A corkscrew needs a prop for its first lift that then gets out of the way. Measure from its pivot: y up, x toward the cork.

It turns on a 2.55 mm rivet and seats on the bottle's lip 39 mm below, under 350 N. It straddles a longer lever whose arms are 9.9 mm wide overall; near the pivot, a bush reaches 4.55 mm to each side of the middle. It must swing 6.5 degrees forward from rest. The long lever offers two stops: the inner face of its web, at x = -11.2 from y = -44.5 down, and the backs of its arms, at (-6.6, -36) when pushed. A spring needs a face at x = -11.2 near y = -25 to push it back.

It should also lift crown caps, 6 mm high on a 26 mm finish. The whole tool may be 15 mm thick. Wet use, 50,000 a year.

A channel of 1 mm sheet straddles the long lever with 0.3 mm of play a side, and is 12.5 mm wide outside. Near the pivot its walls step in to 11.3 mm, so the rivet's heads need not stand out, and still clear the bush by 0.1 mm.

The lower ends of the walls are the seat. A 6.5 degree push moves them 39 × sin 6.5° = 4.4 mm forward over the lip. The inside corners of the channel then meet the long lever's arms. For the rest position, the web runs on as a loop and a 5 mm tongue, which reaches inside the long lever's web and stops against it.

The web's upper edge, at y = -13, hooks under a cap's skirt while the ears' lobes bear on its top.

It is 420 stainless from a progressive die, hardened afterwards. The eyes bear 175 / (2.55 × 1) = 69 MPa.

The part in CadQuery (millimetres):

```python
"""Short lever."""

import math
import cadquery as cq

SPRING_T, LINER_T, SCALE_T = 2.5, 1.2, 3.8
CORE = SPRING_T / 2 + LINER_T
HALF = CORE + SCALE_T
PIN_HOLE = 2.6
PIN_PLAY = 0.05
PIN = PIN_HOLE - PIN_PLAY
PUNCHED_PLAY = 0.15
SHEET = 1
BEND_R = 1.5
STEP_ANGLE = 20
WEB = -12.2  # outer face of both webs
FOLD = WEB + SHEET + BEND_R  # where the walls begin
EAR_GAP = 1.2
WALL_Z = HALF - SHEET / 2
INNER_EAR_Z = CORE + SHEET / 2
OUTER_EAR_Z = INNER_EAR_Z + SHEET + EAR_GAP
SHORT_STEPS = [(-6.5, OUTER_EAR_Z, WALL_Z)]
CAP_HOOK = -13
SHORT_END = -37
TOE = -66.5
SHORT_WALL = [(FOLD, CAP_HOOK, 0), (-5.4, -16.5, 2.5), (-4.7, -8.3, 6), (-8.4, 0.9, 5), (-2.7, 4.4, 6), (4.9, 4.4, 4.4),
              (2.6, -9, 45), (1.1, -39.8, 0.6), (FOLD, SHORT_END, 0)]
TONGUE_W, RELIEF, LOOP_ANGLE, LOOP_FLAT = 5, 2, 75, 1.1
TONGUE_END = -54


def outline(plane, corners):
    """A closed polygon of (x, y, corner radius), starting at a sharp corner."""
    sketch = plane.moveTo(*corners[0][:2])
    for i in range(1, len(corners)):
        x, y, radius = corners[i]
        if radius == 0:
            sketch = sketch.lineTo(x, y)
            continue
        p = cq.Vector(x, y)
        u = (cq.Vector(*corners[i - 1][:2]) - p).normalized()
        v = (cq.Vector(*corners[(i + 1) % len(corners)][:2]) - p).normalized()
        half = u.getAngle(v) / 2
        start = p + u * (radius / math.tan(half))
        end = p + v * (radius / math.tan(half))
        mid = p + (u + v).normalized() * (radius / math.sin(half) - radius)
        sketch = sketch.lineTo(start.x, start.y).threePointArc((mid.x, mid.y), (end.x, end.y))
    return sketch.close()


def strip(plane, start, heading, moves):
    """The edge of a bent sheet: moves are (length, 0) or (radius, angle) along its middle."""
    (x, y), a = start, math.radians(heading)
    left, right = [], []

    def mark():
        dx, dy = -math.sin(a) * SHEET / 2, math.cos(a) * SHEET / 2
        left.append((x + dx, y + dy))
        right.append((x - dx, y - dy))

    mark()
    for size, angle in moves:
        turn = math.radians(angle) / 2
        chord = 2 * size * math.sin(abs(turn) / 2) if angle else size / 2
        for _ in range(2):
            x += chord * math.cos(a + turn / 2)
            y += chord * math.sin(a + turn / 2)
            a += turn
            mark()

    sketch = plane.moveTo(*right[0])
    for side, run in ((left, moves), (right[::-1], moves[::-1])):
        sketch = sketch.lineTo(*side[0])
        for i, (_, angle) in enumerate(run):
            mid, end = side[2 * i + 1], side[2 * i + 2]
            sketch = sketch.threePointArc(mid, end) if angle else sketch.lineTo(*end)
    return sketch.close()


def step_run(z0, z1):
    return (z1 - z0) / math.tan(math.radians(STEP_ANGLE))


def wall_side(steps, d):
    """One face of a stepped wall, at d from the middle of the sheet."""
    r = BEND_R + SHEET / 2
    shift = d * math.tan(math.radians(STEP_ANGLE / 2))
    side = [(10, steps[0][1] + d, 0)]
    for y, z0, z1 in steps:
        side += [(y + shift, z0 + d, r - d), (y - step_run(z0, z1) + shift, z1 + d, r + d)]
    return side + [(TOE - 1, WALL_Z + d, 0)]


def channel(wall, steps, end, pin):
    """A lever: a web between two stepped walls, with an eye in each ear."""
    top = wall[0][1]
    section = wall_side(steps, SHEET / 2) + wall_side(steps, -SHEET / 2)[::-1]
    blank = (
        outline(cq.Workplane("XY"), wall)
        .moveTo(0, 0)
        .circle((pin + PUNCHED_PLAY) / 2)
        .extrude(HALF + 1)
    )
    side = outline(cq.Workplane("YZ", origin=(FOLD, 0, 0)), section).extrude(20).intersect(blank)
    bend = (BEND_R + SHEET / 2, 90)
    web = strip(
        cq.Workplane("XZ", origin=(0, top, 0)),
        (FOLD, WALL_Z),
        180,
        [bend, (2 * (HALF - SHEET - BEND_R), 0), bend],
    ).extrude(top - end)
    return web.union(side).union(side.mirror("XY"))


r, root = BEND_R + SHEET / 2, (WEB + SHEET / 2, SHORT_END + RELIEF)
lever = channel(SHORT_WALL, SHORT_STEPS, SHORT_END, PIN).cut(
    cq.Workplane("XY", origin=(WEB, SHORT_END, 0)).box(
        2 * SHEET + 1, 2 * RELIEF, 2 * (HALF - SHEET - BEND_R)
    )
)

# The web runs on as a loop and a tongue that lies inside the long lever
c, s = math.cos(math.radians(LOOP_ANGLE)), math.sin(math.radians(LOOP_ANGLE))
back = SHEET - 2 * r * c + LOOP_FLAT * s
down = root[1] - 2 * r * s - LOOP_FLAT * c - 2 * r - TONGUE_END
tongue = strip(
    cq.Workplane("XY"),
    root,
    -90,
    [(r, -LOOP_ANGLE), (LOOP_FLAT, 0), (r, LOOP_ANGLE + 90), (back, 0), (r, -90), (down, 0)],
).extrude(TONGUE_W / 2, both=True)

result = lever.union(tongue)
```
